Inside an axial fan's casing, six vanes hold a central tube, and the tube holds the motor by a flanged ring, made to suit, that is welded inside it. Along the jet from the fan's tilt axis, the ring lies from 15 to 21 mm, the vanes' inner edges are welded on from −17 to 31 mm, and the impeller's hub, 150 mm in diameter, starts to spin at 40 mm; the motor reaches back from the ring and is 138 mm across its cooling fins. It weighs 6.8 kg and twists with up to 3.5 N m, and 150 fans are built a year.

Air leaves the vanes and flows straight on along the impeller's hub, so the tube takes the hub's diameter of 150 mm and leaves no step. It is sawn from stock 6061 tube, and two square cuts finish it.

A 3 mm wall gives the welds of vanes and ring enough metal. The inside is then 144 mm, which leaves 3 mm round the motor's fins.

The length runs from −20 to 36 mm, 56 mm in all. It covers the vanes' roots with at least 3 mm to spare at each end for the weld, and stops 4 mm before the spinning hub.

The motor's load hardly matters to a closed tube of this size. At 3.5 N m the twist is only 3.5 / 0.075 = 47 N round its surface, shared by six vanes.

CAD program (FreeCAD, mm):

```python
"""Seat tube."""

import FreeCAD as App
import Part
from FreeCAD import Vector

CORE_D = 150
CORE_T = 3
CORE_Z = (-20, 36)


def rod(d, z0, z1, at=(0, 0)):
    return Part.makeCylinder(d / 2, z1 - z0, Vector(*at, z0))


inside = CORE_D - 2 * CORE_T
outside = CORE_D
height = CORE_Z[1] - CORE_Z[0]
z = CORE_Z[0]

piece = rod(outside, z, z + height).cut(rod(inside, z, z + height))

result = piece
Part.show(result)
```
